Wanted, at 400,000 a year: the fixed pole piece of a breaker's short-circuit solenoid, which attracts a plunger 5.2 mm in diameter with a 3.5 mm bore, stops it after 3.4 mm, and ties the solenoid's plastic tube to its steel yoke. With the yoke's inner face as datum, the plunger must land 4.7 mm inwards; the tube's bore narrows from 5.7 mm at the datum to 5.6 mm there, and the yoke is 1.2 mm thick with a 4.1 mm hole. A striker rod 1.5 mm thick slides along the axis through yoke and pole piece to a latch that stands 1.9 mm outside the yoke on the axis, but whose boss, from 1.5 mm off the axis on one side, stands only 0.8 mm outside it, and a spring, 2.6 mm inside and 3.3 mm outside, bears on the landing face with 3.7 N at rest and 5 N when the plunger lands.

This piece has to carry magnetic flux from yoke to plunger and still let a rod through its middle. Low-carbon C10C steel conducts flux well and flows easily in cold heading, which forms and pierces the part; it is then nickel plated. The 5.7 mm body presses into the narrowing tube, so the spring cannot push the tube off. Its length of 4.7 mm sets the plunger's stopping point. A 4 mm spigot passes through the yoke and is staked into a ring 5 mm across and 0.5 mm high. The ring overlaps the hole by 0.45 mm and holds the core against the plunger's pull, while leaving 1.4 mm to the latch round the rod, but only 0.3 mm to the latch's boss, so the staking must not leave the ring higher than drawn. On the inner side a shoulder 0.85 mm wide seats on the yoke. The 1.8 mm bore gives the rod 0.15 mm a side and is smaller than the spring's 2.6 mm inside, so the whole coil end rests on steel.

The part in CadQuery (millimetres):

```python
"""Core."""

import cadquery as cq

YOKE_T = 1.2
CORE_D = 5.7
CORE_L = 4.7
SPIGOT_D = 4

CORE_BODY = [(SPIGOT_D / 2, 0), (CORE_D / 2, 0), (CORE_D / 2, CORE_L - 0.4), (CORE_D / 2 - 0.3, CORE_L), (0.9, CORE_L)]

result = (
    cq.Workplane("XZ")
    .polyline([(0.9, -YOKE_T - 0.5), (2.5, -YOKE_T - 0.5), (2.5, -YOKE_T), (SPIGOT_D / 2, -YOKE_T), *CORE_BODY])
    .close()
    .revolve(360, (0, 0, 0), (0, 1, 0))
)
```
